- Job: closes the front of a hollow spindle, holds an exchangeable suction nozzle and joins it to the push tube that brings thrust and vacuum.
- Datum: the spindle's front face.
- Spindle: a seat 11.5 mm across and at least 2.5 deep, bonded. Air at 5 bar stands behind it.
- Nozzle: 4.2 mm outside, socket 3.0 mm by 4.2 deep, its rear edge 5.5 mm ahead of the datum. It is pushed on and pulled off by hand, often, and must seal.
- O-ring: 2 x 0.6 mm.
- Push tube: 3 mm with a 1 mm bore; its M2.5 nose is 4 mm long and its shoulder stops 5.5 mm behind the datum.
- Thrust: 3 N.
- Quantity: 300 a year.

Frequent nozzle changes and a small thread call for steel, so the stem is turned from 11SMnPb30 and blackened.

The nozzle slides on a spigot of 2.98 mm, 4 mm long, and stops on the shoulder of a 3.6 mm neck. Thrust goes through that shoulder and not through the thin spigot. The O-ring sits in a groove 2 mm across at its floor. In the 3 mm socket that leaves 0.5 mm for a 0.6 mm ring, a squeeze of 17 %, which both seals and grips.

A plug of 11.44 mm leaves 0.06 mm for adhesive in the spindle. Behind it a 4.2 mm boss carries the M2.5 thread, cut 5 mm deep for the tube's 4 mm nose. A 2.6 mm relief at its mouth clears the run-out of the tube's thread, so the tube's shoulder seats flat. The thread is set in sealant, as the 5 bar air around the boss would otherwise leak into the vacuum. Ahead of the thread the 2.05 mm tap drill runs on, to 10 mm from the boss's mouth; from there a 1 mm bore carries the vacuum on to the nozzle.

The part in CadQuery (millimetres):

```python
"""Nozzle stem."""

import math
import cadquery as cq

EDGE, LEAD = 0.2, 0.3  # broken edge, lead-in
LOCATE = 0.02
PITCHES = {1.6: 0.35, 2: 0.4, 2.5: 0.45, 3: 0.5, 5: 0.8}  # ISO 261 coarse
PLUG_D = 11.5
STEM_PLUG = 2.5
PLUG_PLAY = 0.06  # the plug is bonded, as a press fit would swell the spindle
STEM_NECK_D, STEM_NECK_L = 3.6, 5.5
STEM_BOSS_D, STEM_BOSS_Z, STEM_TAP, STEM_DRILL = 4.2, 5.5, 5, 10
STEM_RELIEF = (2.6, 1.2)  # clears the run-out of the push tube's thread
SOCKET_D = 3
SPIGOT_L = 4
O_RING, O_GROOVE_W, O_GROOVE_Z = (2, 0.6), 0.8, 2.8  # squeezed 17 %
TUBE_BORE = 1
TUBE_THREAD = 2.5


def tap_drill(d):
    return d - PITCHES[d]


def half_section(*corners):
    """The sketch of a turned piece, from corners (diameter, z) or (diameter, z, chamfer)."""
    points = [cq.Vector(c[0] / 2, c[1]) for c in corners]
    outline = []
    for k, corner in enumerate(corners):
        here = points[k]
        if len(corner) == 3:
            outline += [here + (other - here).normalized() * corner[2] for other in (points[k - 1], points[(k + 1) % len(points)])]
        else:
            outline.append(here)
    return cq.Workplane("XZ").polyline(outline).close()


def drill_point(d):
    return d / 2 / math.tan(math.radians(70))


O_GROOVE = tuple(-STEM_NECK_L - O_GROOVE_Z + side * O_GROOVE_W / 2 for side in (-1, 1))

plug, spigot, core = PLUG_D - PLUG_PLAY, SOCKET_D - LOCATE, tap_drill(TUBE_THREAD)
tip, floor = -STEM_NECK_L - SPIGOT_L, STEM_BOSS_Z - STEM_DRILL
stem = (
    half_section((TUBE_BORE, tip), (spigot, tip, EDGE), (spigot, O_GROOVE[0]), (O_RING[0], O_GROOVE[0]), (O_RING[0], O_GROOVE[1]), (spigot, O_GROOVE[1]),
                 (spigot, -STEM_NECK_L), (STEM_NECK_D, -STEM_NECK_L), (STEM_NECK_D, 0),
                 (plug, 0), (plug, STEM_PLUG, LEAD), (STEM_BOSS_D, STEM_PLUG), (STEM_BOSS_D, STEM_BOSS_Z, EDGE),
                 (TUBE_THREAD, STEM_BOSS_Z), (TUBE_THREAD, STEM_BOSS_Z - STEM_TAP), (core, STEM_BOSS_Z - STEM_TAP),
                 (core, floor), (TUBE_BORE, floor - drill_point(core - TUBE_BORE)))
    .revolve(360, (0, 0, 0), (0, 1, 0))
    .faces(">Z").workplane(origin=(0, 0, STEM_BOSS_Z))
    .hole(STEM_RELIEF[0], STEM_RELIEF[1])
)

result = stem
```
